A small computer gives off 2.5 W inside a plastic robot body, and that heat must spread over the 2 mm outer skin. With the board's centre as datum, x across and y down the flap, the skin's flat inner face reaches from y = -21 to 31.8 mm and x = ±47.9 mm; 7 mm round bosses stand at (±29, ±24.5), and two 7 mm square ones fill x = 41.5 to 48.5 and y = 22.5 to 29.5 on both sides. A 25 x 25 x 5 mm soft thermal pad centred on (5.5, -3.5) bridges the 5.5 mm between skin and board and must be squeezed a little, and no metal may lie where x exceeds 19 and y is below 0, because of the radio antenna; 50 are needed a year.

Plastic skin conducts badly: at 0.18 W/m·K, 2 mm of it under the pad alone is 18 K/W, or 44 K at 2.5 W. A metal sheet over about 39 cm² brings that to 2.9 K/W, or 7 K, and the way outward from the pad through the thin sheet itself adds some 2 K.

The plate is 92 x 50 mm of 5052 aluminium, laser-cut and deburred, so an outline full of cut-outs needs no tool. At 0.91 mm it leaves 4.59 mm for the pad, which is squeezed by 0.4 mm.

Two 7.4 mm holes pass the lower bosses, and the plate ends 1 mm short of the upper pair. The lower corners are cut back 6 x 8 mm round the square bosses. The antenna's corner is cut away from x = 19, just beyond the pad's edge at 18, so the pad keeps its full contact. The outline's other corners are rounded to 2 mm, but this cut-out's inside corner is cut sharp: a 2 mm fillet there would leave a sliver of metal, just under 1 mm², beyond x = 19 and y = 0, where none may lie. The plate lies flat on tape, so it needs no bends.

The model, in build123d:

```python
"""Heat spreader. Taped flat to the rear flap's skin, away from the wearer, over two of the computer's bosses; it leaves the antenna free.

The origin is the middle of the uncut 92 x 50 plate, 5 mm down the flap from the board's centre. z = 0 is the taped face, and z points to the board.
"""

from build123d import *

GAP = 0.2
COMPUTER_HOLES = (58, 49)
SPREADER, SPREADER_Y, SPREADER_THICKNESS = (92, 50), 5, 0.91
SPREADER_CORNER, ANTENNA_CORNER = (6, 8), (19, 0)  # cut away for the square bosses, and from here outward for the radio's antenna
BOSS = 7

with BuildPart() as spreader:
    with BuildSketch() as outline:
        Rectangle(*SPREADER)
        with Locations((0, SPREADER[1] / 2)):
            with GridLocations(SPREADER[0], 0, 2, 1):
                Rectangle(2 * SPREADER_CORNER[0], 2 * SPREADER_CORNER[1], mode=Mode.SUBTRACT)
        with Locations((ANTENNA_CORNER[0], ANTENNA_CORNER[1] - SPREADER_Y)):
            Rectangle(*SPREADER, align=(Align.MIN, Align.MAX), mode=Mode.SUBTRACT)
        # The inside corner at the antenna stays sharp, since a fillet would leave metal there
        fillet([v for v in outline.vertices() if abs(v.X) > ANTENNA_CORNER[0] + GAP or v.Y < ANTENNA_CORNER[1] - SPREADER_Y - GAP], 2)
        with Locations((0, COMPUTER_HOLES[1] / 2 - SPREADER_Y)):
            with GridLocations(COMPUTER_HOLES[0], 0, 2, 1):
                Circle(BOSS / 2 + GAP, mode=Mode.SUBTRACT)
    extrude(amount=SPREADER_THICKNESS)

result = spreader.part
```
